A breaker's chisel, 45 mm in diameter, slides and leans in the nose of an iron body. A replaceable part has to guide it there and take the wear.

Heights are from the nose's end face, upward into the body.

- The seat is 80 mm in diameter. A thrust ring closes it 100 mm up.
- Below the face there is free room for 60 mm.
- The chisel's retainer, an 18 mm pin, crosses the seat 23 mm to one side of the axis, 80 mm up.
- A 10 mm spring pin crosses 29 mm to the other side, 62 mm up, and must hold the part in while the chisel is out.
- Grease arrives from the rear, 13 mm up.
- Nearly two thousand blows a minute, in stone dust. One per breaker, 100 a year, plus spares.

Side loads on a leaning chisel fall as the guide gets longer, so the bush fills the seat's 100 mm and stands out another 44 mm. That guides the chisel over about three diameters. The outer part steps down to 68 mm, with a chamfered end.

The bore has 0.4 mm of play for grease and dust, and the outside 0.1 mm in the seat, so a worn bush can be drawn out. It is turned from hollow bar in 42CrMo4, then hardened and ground, because the chisel rubs along it at every blow.

Three cross holes do the rest. The retainer's, 18.5 mm, breaks into the bore to reach the chisel. The spring pin's, 10.5 mm, stays just inside the wall, with 1.05 mm left to the bore. So it locks the bush and clears the chisel, but only while the bore is little worn: after 1.3 mm of wear on that side the chisel would strike the pin. The bush must be changed before it has worn 1 mm there. A 6 mm hole lets the grease through.

CAD program (CadQuery, mm):

```python
"""Tool bush. z = 0 is the breaker's top flange and z points up, so the nose's end face lies at z = -575. x runs from the rear to the front, along both pins."""

import cadquery as cq

BREAKER_L = 575
SEAT = 80
TOOL_BUSH_IN = 100
CHISEL_D = 45
TOOL_BUSH_D, TOOL_BUSH_OUT = 68, 44
NOSE_NIPPLE_Z = -562
RETAINER_Z = -495
RETAINER_Y = 23
RETAINER_D = 18
BUSH_PIN, LOCK_PIN = (-29, -513), (10, 90)  # y and z of the pin that keeps the bush in while the chisel is changed

top, face, foot, b = TOOL_BUSH_IN - BREAKER_L, -BREAKER_L, -BREAKER_L - TOOL_BUSH_OUT, CHISEL_D / 2 + 0.2
r, out = SEAT / 2 - 0.05, TOOL_BUSH_D / 2
profile = [(b + 1, top), (r - 1, top), (r, top - 1), (r, face), (out, face), (out, foot + 8), (out - 5, foot), (b + 1, foot), (b, foot + 1), (b, top - 1)]

pins = (
    cq.Workplane("YZ")
    .moveTo(RETAINER_Y, RETAINER_Z)
    .circle((RETAINER_D + 0.5) / 2)
    .moveTo(*BUSH_PIN)
    .circle((LOCK_PIN[0] + 0.5) / 2)
    .extrude(SEAT, both=True)
)
nipple = cq.Workplane("YZ").moveTo(0, NOSE_NIPPLE_Z).circle(6 / 2).extrude(-SEAT)

result = (
    cq.Workplane("XZ")
    .polyline(profile)
    .close()
    .revolve(360, (0, 0, 0), (0, 1, 0))
    .cut(pins)
    .cut(nipple)
)
```
